In the underside of a machine's base plate, a round recess 25.4 mm wide and 5 mm deep has a 12 mm hole through its floor. An M8 × 1 stud hangs in that hole: measured from the plate's outer face, it ends 0.2 mm deep in a 0.8 mm chamfer, and its thread runs up to 7 mm, with a wider pilot starting at 8.5 mm. The part to design pulls this stud down and so clamps an upright guide pin, tightened to 12 N m. Another machine surface lies flat against the plate, so nothing may stand out of the recess. The yearly need is 3,000.

An ordinary M8 nut, 13 mm across flats, would barely cover the 12 mm hole, so this nut is a wide disc, turned by a pin spanner in two 4.5 mm holes, 18 mm apart. It measures 25 mm across and 4.9 mm thick, which leaves its face 0.1 mm below the plate.

A plain disc would catch only about 4 mm of full thread. A hub of 11.6 mm therefore reaches 3 mm up into the hole and brings this to about 6 mm, stopping 0.5 mm short of the pin's pilot.

The disc bears on a wide ring, whose friction takes much of the torque. With a friction of 0.15, the pitch, the thread and the ring (mean radius 9.25 mm) make the clamp force at 12 N m about 12,000 / (0.16 + 0.58 × 0.15 × 7.35 + 0.15 × 9.25) = 5,500 N, or 5.5 kN. Spread over the ring between 12 and 25 mm, it presses on the plate with about 15 MPa.

Apart from the spanner holes, all faces are round about one axis, so it is turned and tapped from 11SMnPb30 bar, which cuts cleanly. The two holes are drilled with a driven tool in the same lathe, and the disc is then nickel plated against rust.

The part in build123d (millimetres):

```python
"""Anchor disc. A round nut for a pin spanner; its outer face is at z = 0, and its hub reaches up into the plate's hole."""

from math import radians, tan
from build123d import *

DRILL_POINT = 140
STUD_D = 8
DISC_D = 25
DISC_T = 4.9
DISC_L = 7.9  # with its hub
HUB_D = 11.6
DISC_EDGE = 0.2
SPANNER_PITCH = 18
SPANNER_D = 4.5
SPANNER_DEPTH = 2.5


def point_length(diameter, point=DRILL_POINT):
    return diameter / 2 * tan(radians(90 - point / 2))


EXTEND, RETRACT = SIDES = (1, -1)  # the spanner holes lie on both sides of the axis, along X
SPANNER_HOLES = [(side * SPANNER_PITCH / 2, 0) for side in SIDES]


def from_below(points, z=0):
    return [Pos(x, y, z) * Rot(180, 0, 0) for x, y in points]


def drilling(*steps, mouth=0, point=DRILL_POINT):
    """The room of a hole: (diameter, depth) steps, a chamfered mouth and the drill's point."""
    first, last = steps[0], steps[-1]
    outline = [(0, 1), (first[0] / 2 + mouth + 1, 1), (first[0] / 2, -mouth)] if mouth else [(0, 1), (first[0] / 2, 1)]
    for (diameter, depth), (smaller, _) in zip(steps, steps[1:]):
        outline += [(diameter / 2, -depth), (smaller / 2, -depth)]
    outline += [(last[0] / 2, -last[1]), (0, -last[1] - point_length(last[0], point))]
    with BuildPart(mode=Mode.PRIVATE) as room:
        with BuildSketch(Plane.XZ):
            Polygon(*outline, align=None)
        revolve(axis=Axis.Z)
    return room.part


bore_r, hub_r, disc_r = STUD_D / 2, HUB_D / 2, DISC_D / 2
with BuildPart() as disc:
    with BuildSketch(Plane.XZ) as section:
        Polygon((bore_r, 0), (disc_r, 0), (disc_r, DISC_T), (hub_r, DISC_T), (hub_r, DISC_L), (bore_r, DISC_L), align=None)
        chamfer([v for v in section.vertices() if Vector(v) != Vector(hub_r, DISC_T)], DISC_EDGE)
    revolve(axis=Axis.Z)
    with Locations(from_below(SPANNER_HOLES)):
        add(drilling((SPANNER_D, SPANNER_DEPTH), mouth=DISC_EDGE), mode=Mode.SUBTRACT)

result = disc.part
```
